Please design the seal between an air valve and its base. Five ports must stay apart from one another and from the outside at up to 7 bar, at 5 to 50 °C, with filtered air that may carry a trace of oil.

From the centre of the valve's face, x across and y along, the ports lie at y 0, ±11 and ±20. They are 13 x 6.5 in the base and up to 13.4 x 6.9 in the valve. Metal stops at both ends of the valve leave a gap of 0.8 mm, 70 long and 24.5 wide. M3 screws pass through it at (−9.5, −24), (9.5, 0) and (−9.5, 24), and 3 mm dowels at (9, ±31). The screws can clamp with about 4 kN. The seal is laid on the base by hand before the valve is plugged in. 70,000 a year.

The gap is fixed at 0.8 mm, so the seal must be thicker only where it seals. I make a web of 0.6 that lies loose in the gap, and round each port a bead 1.4 wide and 1.0 high. The beads are squeezed by 20 %, and the screws do not have to crush the whole sheet.

The web is thinner than the gap to leave room for the mould's tolerance. Rubber this thin varies by about 0.1 mm. A web of 0.8 would just fill the gap, but one that came out at 0.9 would have to be crushed all over, which can take all of the screws' 4 kN and hold the valve off its stops. At 0.6 ± 0.1 the thickest web is 0.7, and 0.1 of the gap is still free.

Nitrile suits air with traces of oil. A flat die-cut sheet could not have beads, so the gasket is pressed and cured in a two-plate mould.

The windows are 13 x 6.9 with 2 mm corners. Between the ports at 11 and 20 only 2.1 mm of rubber is left, less than two beads, so there the beads run together into one.

Holes of 3.1 let the screws and dowels through. The dowels stand in the base and locate the gasket while the valve is fitted; the screws come after. The outline, 24.3 x 69.6, stays clear of the end stops, since rubber caught there would hold the valve off.

The model, in build123d:

```python
"""Valve gasket."""

from math import radians, tan
from build123d import *

GASKET = 1
WEB = 0.6                       # ± 0.1, so that it never fills the gap of 0.8
BEAD = 1.4
VALVE_W = 24.5
BODY_L = 75
SOLE_STOP = 2.5
MOUNT_SCREWS = [(-9.5, -24), (9.5, 0), (-9.5, 24)]
DOWELS = [(9, -31), (9, 31)]
PORT_PITCH = 11
EXHAUST_Y = 20
PORT_W = 13
PORT_L = 6.5
PORT_Y = [-EXHAUST_Y, -PORT_PITCH, 0, PORT_PITCH, EXHAUST_Y]    # EA, A, P, B, EB from the front
Z = Vector(0, 0, 1)
ADD = Mode.ADD
CUT = Mode.SUBTRACT


def corners(points, r=0):
    """Corners (u, v, radius) of an outline."""
    if len(points) == 2:
        (a, b), (c, d) = points
        points = [(a, b), (c, b), (c, d), (a, d)]
    return [(*p, r)[:3] for p in points]


def centred(u, v, w, h):
    return [(u - w / 2, v - h / 2), (u + w / 2, v + h / 2)]


def prism(plane, points, depth, angle=0, r=0, mode=CUT):
    """An outline drawn out along the plane's normal, narrowing by the draft angle."""
    points = corners(points, r)
    with BuildSketch() as outline:
        Polygon(*[p[:2] for p in points], align=None)
        for u, v, radius in points:
            if radius:
                fillet(outline.vertices().sort_by_distance((u, v, 0))[0], radius)
    way = plane.z_dir * (1 if depth > 0 else -1)
    solid = Solid.extrude((plane * outline.sketch).face(), way * abs(depth))
    if angle:
        solid = solid.draft([f for f in solid.faces() if abs(f.normal_at().dot(way)) < 0.5], Plane(plane.origin, z_dir=way), angle)
    add(solid, mode=mode)


def turned(profile, at=(0, 0, 0), way=Z, mode=ADD):
    """A profile of (diameter, height) revolved about an axis."""
    face = Face(Wire.make_polygon([(d / 2, 0, h) for d, h in profile]))
    add(Plane(at, z_dir=way) * Solid.revolve(face, 360, Axis.Z), mode=mode)


def pin(at, way, d, length, angle=0, mode=CUT):
    """A round hole or boss, narrowing by the draft angle."""
    turned([(0, 0), (d, 0), (d - 2 * length * tan(radians(angle)), length), (0, length)], at, way, mode)


def flat(outline, thickness, windows=(), holes=(), r=1.5):
    """A flat piece on z = 0, with windows and holes (x, y, diameter)."""
    with BuildPart() as p:
        prism(Plane.XY, outline, thickness, r=r, mode=ADD)
        for window in windows:
            prism(Plane.XY, window, thickness, r=r)
        for x, y, d in holes:
            pin((x, y, 0), Z, d, thickness)
    return p.part


outline = centred(0, 0, VALVE_W - 0.2, BODY_L - 2 * SOLE_STOP - 0.4)
windows = [(0, y, PORT_W, PORT_L + 0.4, 2) for y in PORT_Y]
holes = [(x, y, 3.1) for x, y in MOUNT_SCREWS + DOWELS]

with BuildPart() as p:
    add(Pos(0, 0, (GASKET - WEB) / 2) * flat(outline, WEB, holes=holes, r=0.6))
    for more, mode in ((BEAD, ADD), (0, CUT)):
        with BuildSketch():
            for x, y, w, h, r in windows:
                with Locations((x, y)):
                    Circle(r + more) if w == 2 * r else RectangleRounded(w + 2 * more, h + 2 * more, r + more)
        extrude(amount=GASKET, mode=mode)

result = p.part
```
